- Keeps a small gear or belt pulley on the end of an 8 mm shaft in a robot's wrist drives. There are three places in each arm: 1,200 a year.
- From the shaft's axis: the hub's bore is 8 mm, and its keyway's corners reach out to 5.6 mm radius at most.
- The hub's end face stands 0.5 mm beyond the shaft's end, and is flat out to at least 12 mm radius.
- The shaft has an M3 thread in its end; the screw has a 5.7 mm button head, 1.7 mm high.
- Washer and head together have 5 mm of room in front of the hub.
- Spur teeth and belts give almost no end thrust. In one place the hub also nips two small ball bearings.
- One place is greased, two are dry under a cover.

An M3 button head is smaller than the 8 mm bore, so by itself it would pull straight into the hub. The washer bridges that hole.

Its 14 mm diameter puts a 3 mm wide ring on the hub's face, and still reaches 1.4 mm beyond the keyway. The 3.4 mm hole clears the screw. At 1.5 mm thick, washer and head stand 3.2 mm high, inside the 5 mm allowed.

The 0.5 mm gap over the shaft's end makes sure that the washer presses on the hub and not on the shaft. It also means that a hard-tightened screw could dish the washer, so the screw goes in lightly with threadlocker.

Mild steel sheet is enough for so little thrust. One plain disc serves all three places and is nested on a laser sheet with other small parts, then zinc plated.

The model, in OpenSCAD:

```openscad
// End washer.

$fn = 96;

CLEARANCE = 3.4;
WASHER_THICK = 1.52;

outer = 14;
eps = 0.01;

difference() {
    cylinder(d = outer, h = WASHER_THICK);
    translate([0, 0, -eps])
        cylinder(d = CLEARANCE, h = WASHER_THICK + 2 * eps);
}
```
